Design the outer skin of a centrifuge lid, which users push shut with up to 30 N and wipe with ethanol. Plastics must be V-0. Zero is the bench under the spindle; x runs rearward.

It sits on a steel plate: top face z 268.3, x −204 to 194, y ±180, sides and rear turned up to z 286. Tapping screws of 4.2 mm reach 10.7 mm above the plate at (−180, ±80 and ±160), (180, ±70 and ±168). On the axis a clear window, 23.6 mm across, ends at z 298.5; its 28.6 mm flange starts 3 mm lower and is trapped by your part. The deck is at z 258, sides y ±180. The hinge axis is x 182.6, z 247; the lid opens 72°. The front fascia's edge runs from (−202, 243) to (−217, 289), then straight up; within y ±150 it stays below z 278 back from x −237. Room: y ±205, z 340. 3,000 yearly.

A curved skin with eight screw bosses and a window seat is one moulding or many pieces, so I mould it in V-0 PC-ABS. Walls are 3 mm, with 1° of draft.

The skirt is 370 mm wide. Its edge falls from z 256 at the rear to 251 near the front, 2 to 7 mm below the deck's face, then dips to z 243 at the front corners, 15 mm below it, so it overlaps the housing with about 2 mm of air at the sides. The front is open toward the fascia and follows its edge with a 1 mm gap. In the middle a tongue, 295 mm wide, reaches forward over the fascia's low part with its underside at z 281.

The bosses stand on the steel plate, so a push on the lid goes straight into it. They are cored, with walls of 2.5 to 3.2 mm. A 24 mm hole at the bottom of a round recess holds the window down by its flange. The top falls 0.8° toward the front, with a shallow dome 6.5 mm high, and two groups of low ribs near the front give grip.

CAD program (build123d, mm):

```python
"""Lid cover."""

from functools import cache
from math import radians, tan
from build123d import *

LEAF = 2.28
WALL, DRAFT = 3, 1
LID_HALF, LID_REAR, LID_TOP, LID_SKIRT, LID_FRONT = 185, 203, 304, 256, -236
LID_PLATE_Z, LID_FALL = 266, 0.8
CROWN = Pos(LID_REAR, 0, LID_TOP) * Rot(0, -LID_FALL, 0) * Pos(-LID_REAR, 0, 0)  # the top of the lid, which falls toward the front
LID_INSIDE = LID_PLATE_Z + LEAF
LID_EDGE = [(-216, 289), (-201, 243), (-175, 251), (LID_REAR - 5, LID_SKIRT)]
TONGUE_HALF, TONGUE_Z = 147.5, 281
DOME_R, DOME_RISE, PORT_D, PORT_Z = 135, 6.5, 24, 298.5
LID_SCREWS = [(x, s * y) for s in (-1, 1) for x, y in ((-180, 160), (-180, 80), (180, 70), (180, 168))]
STANDING = (Align.CENTER, Align.CENTER, Align.MIN)


def turned(profile):
    """A solid of revolution about z, from (radius, height) corners; a third number rounds that corner."""
    with BuildPart() as part:
        with BuildSketch(Plane.XZ):
            add(rounded(profile))
        revolve(axis=Axis.Z)
    return part.part


def rounded(corners):
    """A polygon; a third number rounds that corner."""
    with BuildSketch() as outline:
        add(Face(Wire.make_polygon([c[:2] for c in corners])).located(Location()))
        for x, y, r in (c for c in corners if len(c) > 2):
            fillet(outline.vertices().sort_by_distance((x, y, 0))[0], r)
    face = outline.face()
    return face if face.normal_at().Z > 0 else -face


def holes(plane, places, d, depth, blind=False):
    """Cuts round holes to that depth on both sides of the plane, in the piece being built; a blind one ends in the drill's point."""
    tip = depth + 0.3 * d * blind
    hole = turned([(0, -tip), (d / 2, -depth), (d / 2, depth), (0, tip)])
    add([plane.location * Pos(*p) * hole for p in places], mode=Mode.SUBTRACT)


def lid_top(x):
    return LID_TOP - (LID_REAR - x) * tan(radians(LID_FALL))


@cache
def lid_body(inset):
    """The lid as a solid, that far inside its skin."""
    low, slant = 230, tan(radians(DRAFT))
    with BuildPart() as body:
        with BuildSketch(Plane.XY.offset(low)):
            with Locations(((LID_REAR + LID_FRONT) / 2, 0)):
                grow = (LID_SKIRT - low) * slant - inset
                Rectangle(LID_REAR - LID_FRONT + 2 * grow, 2 * (LID_HALF + grow))
        extrude(amount=90, taper=DRAFT)
        with BuildSketch(Plane.XZ):
            add(rounded([(250, low), (250, lid_top(250) - inset), (-180, lid_top(-180) - inset, 170 - inset), (-250, 288 - inset), (-250, low)]))
        extrude(amount=200, both=True, mode=Mode.INTERSECT)
        fillet(body.edges().filter_by(lambda e: e.center().Z > low + 1), 4 - max(inset, 0))
        if inset > 1:
            add(lid_dome(inset))
    return body.part


def lid_dome(inset):
    top, r = -inset, DOME_R
    with BuildPart() as dome:
        with BuildSketch(Plane.XZ):
            with BuildLine():
                ThreePointArc((10, top + DOME_RISE), (r / 2, top + 0.75 * DOME_RISE), (r, top))
                Polyline((r, top), (r, top - 0.5), (0, top - 0.5), (0, top + DOME_RISE), (10, top + DOME_RISE))
            make_face()
        revolve(axis=Axis.Z)
    return CROWN * dome.part


def lid_funnel(inset):
    """The recess round the view port."""
    return turned([(0, PORT_Z - inset), (PORT_D / 2 + 2 + inset / 2, PORT_Z - inset), (24 + inset / 2, PORT_Z + 11 - inset), (24 + inset / 2, 315), (0, 315)])


def lid_trim(tongue):
    """What lies below and ahead of the skirt; the tongue reaches further forward than the sides."""
    (x, z), *skirt = LID_EDGE
    ahead = [(-290, TONGUE_Z), (x + 3, TONGUE_Z)] if tongue else [(-290, 320), (x, 320), (x, z)]
    with BuildPart() as trim:
        for start, end in [(-TONGUE_HALF, TONGUE_HALF)] if tongue else [(-240, -TONGUE_HALF), (TONGUE_HALF, 240)]:
            with BuildSketch(Plane.XZ.offset(start)):
                add(rounded([(-290, 210), *ahead, *skirt, (260, LID_SKIRT), (260, 210)]))
            extrude(amount=end - start)
    return trim.part


with BuildPart() as cover:
    add([lid_body(0), lid_dome(0)])
    add(lid_funnel(0), mode=Mode.SUBTRACT)
    # Grip ribs
    with BuildPart():
        with BuildSketch(Plane.XY.offset(280)):
            with Locations((-192, -103), (-192, 103)), GridLocations(0, 12, 1, 7):
                SlotOverall(40, 4)
        extrude(amount=30)
        add(lid_body(-0.7), mode=Mode.INTERSECT)
    # Ring line and the two long lines
    add(CROWN * turned([(DOME_R - 1.2, 1), (DOME_R - 0.4, -0.7), (DOME_R + 0.6, -0.7), (DOME_R + 1.4, 1)]), mode=Mode.SUBTRACT)
    with BuildPart(mode=Mode.SUBTRACT):
        with Locations(*[(0, s * (TONGUE_HALF + 1), LID_TOP) for s in (-1, 1)]):
            Box(440, 2, 120)
        add(lid_body(0.8), mode=Mode.SUBTRACT)
    # The hollow, less the screw bosses
    with BuildPart(mode=Mode.SUBTRACT):
        add(lid_body(WALL))
        add(lid_funnel(WALL), mode=Mode.SUBTRACT)
        with Locations(*[(x, y, LID_INSIDE) for x, y in LID_SCREWS]):
            Cone(4.2, 4.6, 36, align=STANDING, mode=Mode.SUBTRACT)
    for x, y in LID_SCREWS:
        with Locations((x, y, LID_INSIDE)):
            Cone(1.7, 1.4, lid_top(x) - LID_INSIDE - WALL - 0.3, align=STANDING, mode=Mode.SUBTRACT)
    holes(Plane.XY.offset(PORT_Z), [(0, 0)], PORT_D, WALL + 1)
    add([lid_trim(True), lid_trim(False)], mode=Mode.SUBTRACT)

result = cover.part
```
